The stator of a small servo motor is a stack 38 mm long made of 76 equal sheets, so at 6,000 motors we need 456,000 sheets a year. You design the sheet.

All positions are from the shaft's axis. Inside turns a magnet rotor, 39 mm across with eight poles, at up to 5,000 rpm. Outside, the stack is shrunk into an aluminium frame with a bore of 76 JS6, and must still grip when heat has opened the frame by 0.07 mm. Twelve coils of 0.375 mm wire, one on each tooth, are wound by a needle that works from the bore. The slots also hold an insulating film 0.25 mm thick and, pushed in after winding, a wedge that shuts the mouth. The insulators at the stack's ends have four 1.5 mm pins at radius 33.5, at 45°, 135°, 225° and 315°. The sheets are joined by weld seams along the outside, which must not stand proud.

Eight poles at 5,000 rpm turn the field over at 333 Hz, so the sheet is thin, coated electrical steel: M400-50A, 0.5 mm. At 456,000 a year a progressive die is plain.

The outside is 76.1 mm, with a tolerance of −0.01 to +0.08 mm, which leaves a grip of 0.08 mm at least in the frame. The bore is 40 mm, for a 0.5 mm air gap.

The teeth have parallel sides, 5.6 mm apart. The tooth pitch at the bore is 10.5 mm, so 0.8 T in the gap would become 1.5 T in the tooth. The slots widen outward and give the rest to copper. Their mouths are 2.6 mm wide to let the needle in, and shoes on the teeth hold back the film and the wedge, which keeps the wire in.

Four 1.7 mm holes take the pins. Four half-round grooves, 1.5 mm deep, hold the weld seams below the surface.

CAD program (build123d, mm):

```python
"""Stator lamination."""

import math
from build123d import *

LAMINATION_THICK = 0.5
STATOR_OD, STATOR_BORE, STATOR_SHRINK = 76, 40, 0.1
SLOTS, TOOTH_WIDTH, SLOT_OPENING = 12, 5.6, 2.6
SHOE_TIP, SHOE_ROOT, SLOT_FLOOR, SLOT_R, SHOE_R = 20.9, 21.8, 33.5, 1, 0.5  # three radii along a slot's middle, then two corner radii
HALF_PITCH = 180 / SLOTS
TOOTH_ANGLES = [HALF_PITCH * (2 * k + 1) for k in range(SLOTS)]
STACK_PIN_HOLE = 1.7
STACK_PIN_R = 33.5
STACK_PIN_ANGLES = TOOTH_ANGLES[1::3]
WELD_GROOVE, WELD_ANGLES = 3, TOOTH_ANGLES[::3]


def tan(degrees):
    return math.tan(math.radians(degrees))


def polar(radius, degrees):
    return radius * math.cos(math.radians(degrees)), radius * math.sin(math.radians(degrees))


def on_circle(diameter, angles):
    return [polar(diameter / 2, a) for a in angles]


def mirrored(half):
    return [*half, *[(x, -y, *rest) for x, y, *rest in half[::-1]]]


def outline(corners, plane=Plane.XY):
    """A sketch through corners (x, y[, radius])."""
    with BuildSketch(plane) as sketch:
        with BuildLine():
            Polyline(*[c[:2] for c in corners], close=True)
        make_face()
        for radius in {c[2] for c in corners if len(c) > 2}:
            spots = [Vector(c[:2]) for c in corners if c[2:] == (radius,)]
            fillet([v for v in sketch.vertices() if any((Vector(v) - s).length < 1e-6 for s in spots)], radius)
    return sketch.sketch


def slot_half_width(radius, lining=0):
    """Between parallel-sided teeth a slot widens outward."""
    return radius * tan(HALF_PITCH) - (TOOTH_WIDTH / 2 + lining) / math.cos(math.radians(HALF_PITCH))


SLOT_SIDE = [(SHOE_TIP, -SLOT_OPENING / 2), (SHOE_ROOT, -slot_half_width(SHOE_ROOT), SHOE_R), (SLOT_FLOOR, -slot_half_width(SLOT_FLOOR), SLOT_R)]
SLOT_CORNERS = mirrored([(STATOR_BORE / 2 - 1, -SLOT_OPENING / 2), *SLOT_SIDE])

with BuildPart() as lamination:
    with BuildSketch():
        Circle((STATOR_OD + STATOR_SHRINK) / 2)
        Circle(STATOR_BORE / 2, mode=Mode.SUBTRACT)
        with PolarLocations(0, SLOTS):
            add(outline(SLOT_CORNERS), mode=Mode.SUBTRACT)
        with Locations(*on_circle(2 * STACK_PIN_R, STACK_PIN_ANGLES)):
            Circle(STACK_PIN_HOLE / 2, mode=Mode.SUBTRACT)
        with Locations(*on_circle(STATOR_OD, WELD_ANGLES)):
            Circle(WELD_GROOVE / 2, mode=Mode.SUBTRACT)
    extrude(amount=LAMINATION_THICK)

result = lamination.part
```
